- Ties a drone's rotor motor to two clamps on its arm tube.
- Datum: motor axis, x along the arm.
- Motor above: four M4 threads on a 40 mm circle, at 45 degrees to the arm. It draws cooling air from below.
- Clamps below: flat tops 8 x 58 mm at x = ±30, with M4 threads at y = ±24.5.
- A plastic cowl surrounds the plate, 109.6 mm inside. It hangs from 3.5 mm tapping screws at x = 0, y = ±49.
- A 7 mm motor cable passes down at (13, -30).
- Thrust is 160 N upward; torque peaks at 6 N m.
- Rain and spray.
- 240 a year.

This is a flat part with many holes, so I laser-cut it from sheet. The disc is 107 mm across, which leaves 1.3 mm to the cowl all round and still reaches the cowl's screws.

The motor's screws stand 14 mm from the middle and the clamps' screws 30 mm. Half the thrust over that distance is 80 N x 16 mm = 1.3 N m. In 2.5 mm sheet, with about 75 mm of width left across the middle, that is roughly 16 MPa. 7075-T6 has ample reserve for vibration.

Eight 4.5 mm holes take the M4 screws of motor and clamps, and two 3.9 mm holes those of the cowl. Two slots, 30 x 11 mm, let cooling air up outside the clamps. The cable has an 11 mm hole, and there is a 24 mm bore in the middle. The sheet is deburred and anodised.

The part in build123d (millimetres):

```python
"""Motor plate."""

from math import cos, radians, sin
from build123d import *

M4_HOLE = 4.5
TAPPER_HOLE = 3.9
PLATE_T = 2.5
CLAMP_BOLTS = 49
POD_CLAMPS = (-30, 30)
COWL_SCREWS = 98
MOTOR_PLATE_D, MOTOR_PCD, MOTOR_PLATE_BORE = 107, 40, 24
PHASE_HOLE, PHASE_AT = 11, (13, -30)
UP = (Align.CENTER, Align.CENTER, Align.MIN)


def polar(r, angle, z=0):
    return Vector(r * cos(radians(angle)), r * sin(radians(angle)), z)


CLAMP_SIDES = (-CLAMP_BOLTS / 2, CLAMP_BOLTS / 2)
POD_HOLES = [(x, y) for x in POD_CLAMPS for y in CLAMP_SIDES]
MOTOR_HOLES = [polar(MOTOR_PCD / 2, a) for a in (45, 135, 225, 315)]
COWL_HOLES = [(0, s * COWL_SCREWS / 2) for s in (-1, 1)]

with BuildPart() as plate:
    Cylinder(MOTOR_PLATE_D / 2, PLATE_T, align=UP)
    Hole(MOTOR_PLATE_BORE / 2)
    with Locations(*MOTOR_HOLES, *POD_HOLES):
        Hole(M4_HOLE / 2)
    with Locations(*COWL_HOLES):
        Hole(TAPPER_HOLE / 2)
    with Locations(PHASE_AT):
        Hole(PHASE_HOLE / 2)
    with BuildSketch(), PolarLocations(42, 2):  # cooling air
        SlotOverall(30, 11, rotation=90)
    extrude(amount=PLATE_T, mode=Mode.SUBTRACT)

result = plate.part
```
